This part carries the drive axle of one track and slides in the hull wall to tension the belt. Measure z outward from the wall's inner face.

- Wall: a recess 100.5 mm wide with its floor at z = 4, and through it a long hole 66.05 wide. Both allow 6 mm of travel. An O-ring in the floor lies between diameters 88 and 93.3.
- Four M5 clamp screws on a 78 mm circle, at 67.5 and 112.5 degrees either side of the sliding direction.
- Inside, the motor's bracket starts at z = 0 and must centre on this part at diameter 66.
- An M3 draw screw arrives along the sliding direction at z = 6.75.
- Two 6004 bearings (20 x 42 x 12) at z = 4 to 16 and 34 to 46; a 25 x 35 x 7 shaft seal outside them.
- The wheel leaves 60 mm diameter free beyond z = 50, and nothing beyond 56.

A drop puts 2.5 kN on the wheel, anywhere from z = 23 to 103. Mud and water outside. 40 a year.

Both bearings, the seal and the pilot must share one axis, so the part is turned from 6061 with all those seats cut in one chucking.

A 42 mm bore takes both bearings from the inner end. They stop at a shoulder at z = 46, and a circlip groove just inside z = 4 holds them. Beyond the shoulder a 35 mm bore takes the seal.

The 65.95 mm pilot fills the long hole with 0.1 mm play and stands 2.5 mm past the wall to centre the bracket. The 100 mm flange, 5.5 mm thick, still covers the O-ring at both ends of the travel. It has the clamp holes, and an M3 thread in its rim for the draw screw.

The barrel is 48 mm outside, a 3 mm wall. At the flange a drop on the wheel's outer edge bends it with 2500 N x 93.5 mm = 234 Nm, and over 4490 mm³ that is 52 MPa, low for 6061. It ends at z = 54, 2 mm short of the wheel.

CAD program (build123d, mm):

```python
"""Axle housing."""

import math
from functools import cache
from build123d import *

PITCHES = {2.5: 0.45, 3: 0.5, 4: 0.7, 5: 0.8, 6: 1, 8: 1.25, 12: 1.5, 16: 1.5}
CLEAR = {2.5: 2.9, 3: 3.4, 4: 4.5, 5: 5.5, 6: 6.6, 8: 9}
SLIP = 0.05
LEAD = 0.5
BEARINGS = {"6004": (20, 42, 12, 27), "6905": (25, 42, 9, 30), "6805": (25, 37, 7, 28.8), "6802": (15, 24, 5, 17.9), "6801": (12, 21, 5, 14.9)}  # bore, outside, width, inner ring
HULL_X = 72
SIDE_T = 10
INNER_X = HULL_X - SIDE_T
HOUSING_PILOT_D = 66
HOUSING_PILOT_L = 2.5
HOUSING_FLANGE_D = 100
HOUSING_PCD = 78
HOUSING_D = 48
HOUSING_L = 54
SLIDE_FLOOR = 4
SLIDE_T = 5.5
CLAMP_ANGLE = 67.5
DRAW_Z = SLIDE_FLOOR + SLIDE_T / 2
BEARING_XS, AXLE_SEAL = (66, 96), (25, 35, 7)  # the seal runs on a hardened sleeve, which is the hub's shoulder too


def polar(radius, angle, about=(0, 0)):
    return about[0] + radius * math.cos(math.radians(angle)), about[1] + radius * math.sin(math.radians(angle))


def turn(*corners, mode=Mode.ADD):
    """Revolves a closed half section about z. A corner is (diameter, z) or (diameter, z, chamfer)."""
    spots, points = [Vector(c[0] / 2, c[1]) for c in corners], []
    for k, corner in enumerate(corners):
        beside = (spots[k - 1], spots[(k + 1) % len(spots)])
        points += [spots[k] + (other - spots[k]).normalized() * corner[2] for other in beside] if len(corner) > 2 else [spots[k]]
    with BuildSketch(Plane.XZ) as section:
        Polygon(*[(p.X, p.Y) for p in points], align=None)
    revolve(section.sketch, Axis.Z, mode=mode)


def holes(spots, diameter, top, depth, plane=Plane.XY):
    """Round holes from the height top; a negative depth drills upward."""
    with BuildSketch(plane.offset(top)) as circles:
        with Locations(*spots):
            Circle(diameter / 2)
    extrude(circles.sketch, amount=-depth, mode=Mode.SUBTRACT)


def blind_threads(spots, size, top, depth, plane=Plane.XY):
    """Tapped holes, drilled three pitches deeper than the thread."""
    holes(spots, size, top, depth, plane)
    holes(spots, size - PITCHES[size], top, depth + math.copysign(3 * PITCHES[size], depth), plane)


CLAMP_SCREWS = [polar(HOUSING_PCD / 2, way * angle) for way in (1, -1) for angle in (CLAMP_ANGLE, 180 - CLAMP_ANGLE)]


@cache
def make_axle_housing():
    """z = 0 is flush with the inside of the hull. Seats for two 6004 bearings, a DIN 472 circlip and a 25 x 35 x 7 seal; the flange slides on an O-ring."""
    _, seat, width, _ = BEARINGS["6004"]
    clip, shoulder, flange, pilot = BEARING_XS[0] - INNER_X, BEARING_XS[1] + width - INNER_X, SLIDE_FLOOR + SLIDE_T, HOUSING_PILOT_D - SLIP
    with BuildPart() as housing:
        turn((seat, -HOUSING_PILOT_L, LEAD), (pilot, -HOUSING_PILOT_L, LEAD), (pilot, SLIDE_FLOOR), (HOUSING_FLANGE_D, SLIDE_FLOOR, 0.3), (HOUSING_FLANGE_D, flange, 0.3),
             (HOUSING_D, flange), (HOUSING_D, HOUSING_L, LEAD), (AXLE_SEAL[1], HOUSING_L, LEAD), (AXLE_SEAL[1], shoulder), (seat, shoulder),
             (seat, clip), (seat + 2.5, clip), (seat + 2.5, clip - 1.85), (seat, clip - 1.85))
        holes(CLAMP_SCREWS, CLEAR[5], flange, SLIDE_T)
        blind_threads([(0, DRAW_Z)], 3, -HOUSING_FLANGE_D / 2, -11.5, Plane.YZ)
    return housing.part


result = make_axle_housing()
```
